- Locks a spring clamp shut. The clamp holds a full receiving flask under a ball joint, and must not open by accident.
- The clamp has two jaws on a pivot. Their tails lie parallel, 23.3 mm apart, each 2 mm thick.
- Position: 13 mm behind the pivot, 5 mm from the tails' ends.
- One tail has an M2.5 tapped hole; the other is plain there.
- To open the clamp, the tails must close by 2.3 mm at this point.
- Spring legs of 2 mm wire run 7 mm to either side.
- Load: the flask's 13 N acts 40 mm in front of the pivot, so 13 × 40 / 13 = 40 N of compression.
- Worked by fingertips, no tools; solvent and water about.
- 3,000 a year.

The screw is a strut: threaded into one tail and run up against the other, it stops the tails from closing. It is turned in one piece from stainless 303, which cuts well and resists the wet.

Most of its length is a plain 4 mm rod with a slightly chamfered foot that bears on the plain tail. The M2.5 end reaches the outer face of the tapped tail when locked. At 40 N the thread's 3.4 mm² stress area sees 12 MPa.

A finger wheel, 10 mm across and 2.5 mm thick, sits between the tails. That diameter leaves 1 mm to each spring leg and brings the wheel's edge flush with the tails' ends, where a fingertip reaches it. A smooth rim would slip under a wet fingertip, so the rim has a straight knurl of 0.8 mm pitch, 0.35 mm deep and finished to 10 mm over its crests.

The wheel starts 4.5 mm from the tapped tail. Seven turns of 0.45 mm back the foot off by 3.15 mm, more than the 2.3 mm needed, before the wheel would touch.

The part in CadQuery (millimetres):

```python
"""Fork screw. Threaded into one tail and run up against the other by its knurled wheel.

The origin lies on the screw's axis, midway between the tails; the tapped tail is at +z.
"""

from math import sqrt
import cadquery as cq

BALL_R = 17.5
FORK_T = 2
FORK_SLOT = 14
FORK_SEAT = 16
JACK_THREAD = 2.5
CUP_R = BALL_R + 3
FORK_TOP, FORK_BOTTOM = sqrt(BALL_R**2 - FORK_SLOT**2), -sqrt(CUP_R**2 - FORK_SEAT**2)
FORK_HALF = (FORK_TOP - FORK_BOTTOM) / 2

WHEEL_Z = FORK_HALF - 4.5
KNURLS = 39  # 0.8 apart round the wheel
KNURL_DEPTH = 0.35
JACK_PROFILE = [
    (1.6, -FORK_HALF),
    (2, 0.4 - FORK_HALF),
    (2, WHEEL_Z - 2.5),
    (5, WHEEL_Z - 2.5),
    (5, WHEEL_Z),
    (JACK_THREAD / 2, WHEEL_Z),
    (JACK_THREAD / 2, FORK_HALF + FORK_T - 0.3),
    (0.95, FORK_HALF + FORK_T),
]

ends = [(0, FORK_HALF + FORK_T), (0, -FORK_HALF)]

# Square bars on the wheel's rim cut 90 degree grooves and leave the crests at 10 across.
knurl = (
    cq.Workplane("XY", origin=(0, 0, WHEEL_Z - 3))
    .polarArray(5, 0, 360, KNURLS)
    .polygon(4, 2 * KNURL_DEPTH)
    .extrude(3.5)
)

result = (
    cq.Workplane("XZ")
    .polyline(JACK_PROFILE + ends)
    .close()
    .revolve(360, (0, 0, 0), (0, 1, 0))
    .cut(knurl)
)
```
